- Fixes the piston rod of an air cylinder to its moving front plate.
- All depths run from the plate's front face: counterbore 22.6 mm across down to 8 mm, then a 9 mm hole to the plate's back at 12 mm, where the rod's end lies.
- The rod is tapped M8, 17 mm deep. Before tightening, it must be free to shift sideways by up to 0.5 mm.
- Torque 12 N·m, applied from the front. This gives about 7.5 kN.
- Each hard stop at the outer end of the stroke tries to pull rod and plate apart with up to 4.8 kN.
- Flat tooling covers the plate. Indoors, without rust.
- 8,000 wanted each year.

The rod must shift in an oversize hole, so the head has to bridge that hole wherever the bolt ends up. A flange 20 mm across and 2 thick does this: it moves with the bolt inside the 22.6 mm counterbore and bears on about 232 mm², or 32 MPa at 7.5 kN.

- The drive is an outside hexagon, 12 mm across flats. Flange and hexagon together are 6 mm high and sit 2 mm below the tooling. Unlike a socket, the hexagon takes no steel from this low head.
- The shank is 18 mm long: 4 mm in the plate and 14 mm in the rod, short of the thread's end.
- The clamping force stays above the 4.8 kN of a hard stop, so the joint does not open.
- 23MnB4 wire is cold formed, the thread is rolled, and nickel keeps off rust.

The model, in CadQuery:

```python
"""Centre bolt.

z = 0 is the flange's underside, on the counterbore's floor 8 mm behind the plate's front face; z runs toward the front.
"""

import math

import cadquery as cq

EDGE = 0.3  # broken edges
M8 = (8, 1.25, 6.8)
CENTRE_FLANGE_D, CENTRE_FLANGE_T, CENTRE_HEAD_AF, CENTRE_HEAD_H = 20, 2, 12, 6
CENTRE_BOLT_L = 18
BOLT_NECK = 2  # unthreaded under the head
BOLT_POINT, BOLT_FILLET = 0.8, 0.5


def half_section(*points):
    """A turned piece's outline, as (diameter, z) corners."""
    return cq.Workplane("XZ").polyline([(d / 2, z) for d, z in points]).close()


def hexagon(af, z):
    return cq.Workplane("XY", origin=(0, 0, z)).polygon(6, af / math.cos(math.pi / 6))


def blank_d(thread):
    """The shank's diameter before its thread is rolled."""
    return round(thread[0] - 0.65 * thread[1], 2)


def shank(thread, length):
    """Outline of a rolled shank, from its point up to the head at z = 0."""
    d, neck = thread[0], blank_d(thread)
    return [(0, -length), (d - 2 * BOLT_POINT, -length), (d, BOLT_POINT - length), (d, -BOLT_NECK), (neck, -BOLT_NECK), (neck, 0)]


bolt = (
    half_section(*shank(M8, CENTRE_BOLT_L), (CENTRE_FLANGE_D, 0), (CENTRE_FLANGE_D, CENTRE_FLANGE_T), (0, CENTRE_FLANGE_T))
    .revolve(360, (0, 0, 0), (0, 1, 0))
)
# the neck's upper rim, under the flange
bolt = (
    bolt.edges("%CIRCLE")
    .filter(lambda e: abs(2 * e.radius() - blank_d(M8)) < 1e-4 and abs(e.Center().z) < 1e-4)
    .fillet(BOLT_FILLET)
)
# both rims of the flange
bolt = (
    bolt.edges("%CIRCLE")
    .filter(lambda e: abs(2 * e.radius() - CENTRE_FLANGE_D) < 1e-4)
    .chamfer(EDGE)
)
bolt = bolt.union(hexagon(CENTRE_HEAD_AF, CENTRE_FLANGE_T).extrude(CENTRE_HEAD_H - CENTRE_FLANGE_T))

result = bolt
```
